A cabinet stands on six levelling feet with M12 studs, screwed up into its bottom rails. The rails are stainless tube, 25.4 mm square with a 2 mm wall and 3 mm outer corners, too thin to hold a thread. Design the piece that gives each foot its thread.

Datum is the rail's underside. The lower wall has a 19 mm hole on the centreline; the upper wall is closed, and its inner face is 23.4 mm up. A lock nut, 18 mm across flats, tightens from below against your piece. The foot's stud moves up and down by several millimetres for levelling.

One foot may have to carry 4.2 kN. The rail is welded, then passivated as a whole. We need 360 a year.

The foot pushes up, so the load should reach the rail by contact, not through a weld alone. A rim 25 mm across and 2 mm thick bears on the underside of the tube. Between the tube's rounded corners about 145 mm² of it touch, so 4.2 kN makes 29 MPa. The weld round the rim holds the bush in place and stops it turning.

The shank is 18.8 mm in diameter, which enters the 19 mm hole freely. It reaches 20 mm up and stays 3.4 mm below the closed upper wall. A 1 mm chamfer leads it in.

With the rim, the M12 thread is 22 mm long. The foot can be screwed out by 10 mm from full engagement and still hold along 12 mm, one thread diameter. The rim also gives the lock nut a full seat, since the nut measures 20.8 mm over its corners.

It is turned from 304 bar, which welds to the rail and passivates with it, and tapped right through.

The part in CadQuery (millimetres):

```python
"""Foot bush."""

import cadquery as cq

BUSH_D = 18.8
BUSH_L = 20
BUSH_RIM_D = 25
BUSH_RIM = 2
FOOT_THREAD = 12

r, bore = BUSH_D / 2, FOOT_THREAD / 2

result = (
    cq.Workplane("XZ")
    .polyline([
        (bore, -BUSH_RIM),
        (BUSH_RIM_D / 2, -BUSH_RIM),
        (BUSH_RIM_D / 2, 0),
        (r, 0),
        (r, BUSH_L - 1),
        (r - 1, BUSH_L),
        (bore, BUSH_L),
    ])
    .close()
    .revolve(360, (0, 0, 0), (0, 1, 0))
)
```
